The battery of a racing quadcopter slides about on its smooth roof plate. I want something between them that stops this. 3,000 a year.

Datum: aircraft centre on the roof's top face, y to the tail. The roof is 28.6 mm wide. The battery, 42 x 78 mm and 225 g, is centred at y = 4.5 and presses down with up to 24 N. It is held by reclosable tape, 19 x 46 mm, centred at y = -0.5 and 1.0 mm thick when closed.

Screws must stay reachable with the piece in place: flush heads 6.7 mm across at (±10, 30), and raised heads 5.7 mm across at (±10, -44.7) and (±10, 76.8). A power plug, 8.2 x 15.6 mm, stands up at (0, 57.5), with raised screw heads 4.7 mm across 10.25 mm ahead of and behind its centre. The roof also has a slit at (0, -33.5), 1.4 mm wide and 5.4 mm long in y, which the piece must not cover.

Grip is the whole job, so the pad is tacky rubber. It is flat, and a die cuts it in one stroke.

It is 1 mm thick, the same as the closed tape. A thicker pad would hold the tape's halves apart, and a thinner one would leave the battery rocking on the tape. The tape sits in a 20 x 47 mm window with 0.5 mm all round.

The pad is 27.2 mm wide, just inside the roof's edges, because a wide stance resists rolling. Notches 7.2 mm long, open to the sides, leave the flush screws free for a key. At the front the pad narrows to pass between the raised heads, and at the tail it stops at y = 73, short of the rear pair. From y = 44 back it forks, with a 9.2 mm gap that clears the plug and its two screws. There is also a 10 x 5.4 mm slot near the front, round the roof's slit.

The part in CadQuery (millimetres):

```python
"""Battery pad."""

import cadquery as cq

CORNERS = [(1, -1), (-1, -1), (-1, 1), (1, 1)]  # front left, front right, rear right, rear left
WAIST_POST = (10, 30)
PAD_T = 1
PAD_HALF, PAD_NOTCH = 13.6, 7.2  # the countersunk screws come out through notches
NOTCH_X, NOTCH_FROM, NOTCH_TO = WAIST_POST[0] - PAD_NOTCH / 2, WAIST_POST[1] - PAD_NOTCH / 2, WAIST_POST[1] + PAD_NOTCH / 2
PAD_EDGE = [(4.7, -47, 1.5), (5.8, -40.5, 2), (PAD_HALF, -38.8, 2), (PAD_HALF, NOTCH_FROM, 1), (NOTCH_X, NOTCH_FROM, 3.5), (NOTCH_X, NOTCH_TO, 3.5),
            (PAD_HALF, NOTCH_TO, 1), (PAD_HALF, 73, 4), (4.6, 73, 2), (4.6, 44, 2)]  # its fork round the plug
PAD_EYE_Y, PAD_EYE_W, PAD_EYE_L = -32.5, 5.4, 10
FASTENER_W, FASTENER_L, FASTENER_Y = 19, 46, -0.5  # reclosable tape in a window of the pad
PAD_WINDOW = [(sx * (FASTENER_W + 1) / 2, FASTENER_Y + sy * (FASTENER_L + 1) / 2, 1) for sx, sy in CORNERS]


def rounded(corners):
    """A plate, as thick as the pad, on a polygon of (x, y, radius) corners."""
    plate = cq.Workplane("XY").polyline([c[:2] for c in corners]).close().extrude(PAD_T)
    for x, y, r in corners:
        corner = cq.selectors.NearestToPointSelector((x, y, PAD_T / 2))
        plate = plate.edges("|Z").edges(corner).fillet(r)
    return plate


def both_sides(half):
    return rounded(half + [(-x, y, r) for x, y, r in reversed(half)])


eye = cq.Workplane("XY").center(0, PAD_EYE_Y).slot2D(PAD_EYE_L, PAD_EYE_W, 90).extrude(PAD_T)
pad = both_sides(PAD_EDGE).cut(eye).cut(rounded(PAD_WINDOW))

result = pad
```
